- Holds a folded rotor arm of a drone still during transport, and lets it go again by hand.
- Datum: straight below the arm's axis, level with the frame's flat top plate, which ends about 23 mm inboard of there; x outboard, z up.
- The arm is a 50 mm carbon tube, running fore and aft within 2 degrees. Folded, its axis lies at z = 30. A second folded arm lies below z = -9.
- The tube arrives level, from outboard.
- Two M5 threads in the plate, at x = -58.6 and -45.6 mm.
- It should hold the tube against a pull of 60 N outboard, without marking it.
- Outdoors, with spray, mud and sun.
- One for each side of the craft, 800 a year in all.

A tube that snaps in and must not be scratched asks for a springy plastic, so the rest is moulded in a hard TPU. It wraps the tube from inboard with two jaws, which reach 40 degrees past its top and its bottom: their tips leave a mouth of 38 mm for the 50 mm tube. The upper jaw is 7 mm thick and flares at 30 degrees to lead the tube in. The lower jaw is a 3.5 mm tongue. It lies beyond the plate's edge, so it can bend down.

The piece is 24 mm wide and moulded on its side, which forms both jaws without slides. Pockets from both sides leave a 6 mm web in its thick corner. The two screw holes run across the pull and are drilled afterwards. It is symmetrical about its middle plane, so one mould serves both sides of the craft. The 60 N is to be tested.

CAD program (CadQuery, mm):

```python
"""Arm rest, port side. x runs outboard from the craft's middle and z up from the ground: the brief's datum lies at x = 246.6, z = 530. The rest's middle plane is y = 0."""

import math
import cadquery as cq

FRONT = -1
REAR = 1
ROTOR_X, ROTOR_Y = 857, 765
ARM_Z = {FRONT: 560, REAR: 493}  # the front arms fold over the rear ones
ARM_SWEEP = {FRONT: 36, REAR: 42}  # from the cross axis
ARM_FOLD = {FRONT: 124, REAR: 134}
ARM_REACH = 775  # hinge pin to rotor axis
TUBE_D = 50
FORK_HALF = 37
REST_Y = 165
REST_W = 24
REST_WALL = 8
REST_WRAP, REST_LEAD, REST_TONGUE, REST_JAW = 40, 30, 3.5, 7  # degrees that both jaws reach past the tube's top and bottom, degrees of the upper jaw's flare, thickness of the tongue and of the upper jaw; they are meant to hold 60 N
REST_SCREWS = (188, 201)
TAIL_Z = ARM_Z[REAR] + FORK_HALF
CLEAR = {3: 3.4, 4: 4.5, 5: 5.5, 6: 6.6, 8: 9}


def sin(a): return math.sin(math.radians(a))


def cos(a): return math.cos(math.radians(a))


def tan(a): return math.tan(math.radians(a))


def outline(points, radius=0):
    """A closed sketch through these corners, each (x, y) or (x, y, its own radius)."""
    sketch = cq.Sketch().polygon([p[:2] for p in [*points, points[0]]])
    for x, y, r in ((*p, radius)[:3] for p in points):
        if r:
            corner = cq.selectors.NearestToPointSelector((x, y, 0))
            sketch = sketch.reset().vertices(corner).fillet(r)
    return sketch.reset()


def folded_x(end, y):
    """Where the axis of the folded port arm crosses y."""
    pin_x = ROTOR_X - ARM_REACH * cos(ARM_SWEEP[end])
    pin_y = end * (ROTOR_Y - ARM_REACH * sin(ARM_SWEEP[end]))
    return pin_x + (y - pin_y) / tan(end * (ARM_SWEEP[end] - ARM_FOLD[end]))


def rest_moulding(side, pockets):
    """An outline drawn both ways from its middle, with pockets from both sides that leave a web."""
    middle = side.reset().faces().val().outerWire()
    rim = middle.offset2D(-REST_W / 2 * tan(0.6), "intersection")[0].moved(cq.Location((0, 0, REST_W / 2)))
    half = cq.Solid.makeLoft([middle, rim], True).moved(cq.Plane.named("XZ").location)
    rest = cq.Workplane("XZ").newObject([half])
    for pocket in pockets:
        rest = rest.cut(
            cq.Workplane("XZ", origin=(0, -REST_W / 2, 0))
            .placeSketch(outline(pocket, 2))
            .extrude(3 - REST_W / 2, taper=1)
        )
    return rest.mirror("XZ", union=True)


def rest_blank():
    """A front arm's tube goes in from outboard, and spreads the upper jaw and the tongue as it passes."""
    x, z, r = folded_x(FRONT, REST_Y) - 0.15, ARM_Z[FRONT], TUBE_D / 2
    out, nose = r + REST_TONGUE, (x + r * sin(REST_WRAP), z + r * cos(REST_WRAP))
    tongue = [(x - 5.5, z - out, 2), (x + out * tan(REST_WRAP / 2), z - out, r), (x + out * sin(REST_WRAP), z - out * cos(REST_WRAP))]
    mouth = [(x, z), (x + 2 * r, z), (x + 2 * r, nose[1] + (x + 2 * r - nose[0]) * tan(REST_LEAD)), nose]
    body = [(REST_SCREWS[0] - 7, TAIL_Z), (x - 7, TAIL_Z), *tongue, (x, z), (x - r - REST_JAW, z),
            (x - r - REST_JAW, z - 6, 10), (x - r - 13, TAIL_Z + REST_WALL, 2), (REST_SCREWS[0] - 7, TAIL_Z + REST_WALL, 2)]
    side = (
        cq.Sketch()
        .push([(x, z)]).circle(r + REST_JAW)
        .reset()
        .push([(x, z - r)]).rect(4 * r, 2 * r, mode="s")
        .reset()
        .polygon([*mouth, mouth[0]], mode="s")
        .reset()
        .face(outline(body))
        .reset()
        .push([(x, z)]).circle(r, mode="s")
        .reset()
        .clean()
    )
    return rest_moulding(side, [[(x - r - 11, TAIL_Z + 4), (x - r + 9, TAIL_Z + 4), (x - r - 3, z - 9)]])


blank = rest_blank()
result = (
    blank
    .copyWorkplane(cq.Workplane("XY", origin=(0, 0, TAIL_Z + REST_WALL + 1)))
    .pushPoints([(x, 0) for x in REST_SCREWS])
    .hole(CLEAR[5])
)
```
